- Fixes a small gear motor to a screw or worm drive in a robot hand, and backs that drive's thrust bearing.
- Datum: the drive housing's end face, on the shaft axis.
- Housing: 12 mm bore, with four M1.6 threads at ±5.3 by ±5.8 mm. The end face is 14 by 15.5 mm; the palm frame and the worm's housing leave 14.1 by 15 mm, centred on the shaft.
- Bearing: 12 mm outside, 6 mm bore (in the worm drive a bronze bush, bored out to 8.5 mm at this end), its near face 1.1 mm inside the bore. A shim of 0.1 to 0.55 mm, chosen at assembly, goes between it and this part.
- Motor: 12 mm across, with a 4 mm pilot 1 mm high and two M1.6 threads on a 9.5 mm circle. Its shaft passes through and must line up with the drive.
- Thrust: up to 790 N, pushing outward toward the motor.
- 2,500 yearly.

Motor and drive shaft line up only if both centre on the same part. So the plate has a 4 mm hole for the motor's pilot and, on the other side, an 11.96 mm spigot that enters the housing's bore. Both are milled in 7075-T6.

The spigot is 0.8 mm high. With a 0.3 mm shim it meets the bearing at 1.1 mm, and thinner or thicker shims take up the drive's tolerances.

The motor's two screws go in from the bearing side. Their countersunk heads lie 0.2 mm below the plate's main face, in pockets through the spigot, so the shim rests flat above them.

The plate is 13.9 × 14.9 mm and 2 mm thick. Thrust bends it between the four outer screws. The weakest section runs through the motor screws and the pilot hole, where 790 N gives about 180 MPa. 7075-T6 yields near 500 MPa.

The part in CadQuery (millimetres):

```python
"""Motor plate. It carries a motor. Its spigot centres it in the bearing's seat and backs the bearing."""

import cadquery as cq

PILOT_D = 4
FACE_SCREW_CIRCLE = 9.5
FACE_HEAD_D = 3
FACE_HEAD_Z = -0.2
PLATE = (13.9, 14.9)
PLATE_T = 2
SPIGOT_H = 0.8
PLATE_SCREW = (5.3, 5.8)
THRUST_D = 12
CORNER_R = 1.6


def opposite(point):
    return [point, (-point[0], -point[1])]


def corners(point):
    return [(a * point[0], b * point[1]) for a in (1, -1) for b in (1, -1)]


FACE_SCREW = (0, FACE_SCREW_CIRCLE / 2)

plate = (
    cq.Workplane("XY")
    .rect(*PLATE)
    .extrude(-PLATE_T)
    .edges("|Z")
    .fillet(CORNER_R)
    .pushPoints(corners(PLATE_SCREW))
    .hole(2 * 0.85)
)
plate = plate.union(cq.Workplane("XY").circle(THRUST_D / 2 - 0.02).extrude(SPIGOT_H))
plate = plate.faces(">Z").workplane(origin=(0, 0, 0)).hole(PILOT_D)
plate = (
    plate.copyWorkplane(cq.Workplane("XY", origin=(0, 0, FACE_HEAD_Z)))
    .pushPoints(opposite(FACE_SCREW))
    .cskHole(2 * 0.85, FACE_HEAD_D, 90)
    .pushPoints(opposite(FACE_SCREW))
    .circle(FACE_HEAD_D / 2 + 0.1)
    .cutBlind(PLATE_T + SPIGOT_H)
)

result = plate
```
